Design the piece that joins a flange to a welded bellows in an ultra-high-vacuum connector baked at 200 °C. Measured from the floor of the flange's socket, which is 42.4 mm wide, the flange's back is at 8 mm and the bellows begins at 21.4 mm. The bellows' first ring is 316L foil, 0.1 mm thick, 59 mm outside and 39 mm inside, and is welded at its rim without filler. M6 nuts and washers on a 58.7 mm circle sit against the flange's back and need 10 mm of height. The flange's bore next to the socket is 40 mm, and the weld there is made from inside. At least 34 mm must stay clear through the middle. The yearly need is 300.

Two welds of very different heat decide this piece. It is 316L like the foil, turned from hollow bar so that little of the middle is wasted, with the weld lip cut in a second chucking.

The neck is 42.3 mm across and 19 mm long. It slips into the socket with 0.1 mm of play and leaves 11 mm behind the flange for the nuts. The bore is 38 mm, so the wall is 2.15 mm and the neck's end stands 1 mm proud inside the flange's bore, where the torch reaches it.

The collar is 59 mm across, to match the foil's rim, and 2.4 mm thick. A solid edge that thick would draw the heat away from 0.1 mm foil. A groove 0.7 mm wide and 0.8 mm deep therefore leaves a lip only 0.3 mm thick, which melts together with the foil. The collar's back edge is bevelled 2 × 1 mm.

The model, in build123d:

```python
"""End piece. Neck and collar; a groove leaves a thin lip for the bellows weld."""

from build123d import *

BORE = 38
FLANGE_T = 12.7
SOCKET_Z = 4.7  # the socket's floor, measured from the flange's sealing face; in this model it is z = 0
NECK_D, NECK_FREE, BEVEL_W, BEVEL_H = 42.4, 11, 2, 1
COLLAR_T = 2.4
NECK_PLAY = 0.1  # slip fit in the flange's socket
LIP_T, LIP_W, RELIEF_W = 0.3, 0.8, 0.7
NECK_L = FLANGE_T - SOCKET_Z + NECK_FREE
BELLOWS_OD = 59
UP = (Align.CENTER, Align.CENTER, Align.MIN)

with BuildPart() as end_piece:
    with BuildSketch(Plane.XY.offset(NECK_L)):
        Circle(BELLOWS_OD / 2)
    extrude(amount=COLLAR_T)
    back = end_piece.faces().sort_by(Axis.Z)[0]
    chamfer(back.edges(), BEVEL_W, BEVEL_H, reference=back)
    Cylinder((NECK_D - NECK_PLAY) / 2, NECK_L, align=UP)
    with BuildSketch(Plane.XZ), Locations((BELLOWS_OD / 2, NECK_L + COLLAR_T - LIP_T)):
        Rectangle(LIP_W, RELIEF_W, align=Align.MAX)
    revolve(axis=Axis.Z, mode=Mode.SUBTRACT)
    Hole(BORE / 2)

result = end_piece.part
```
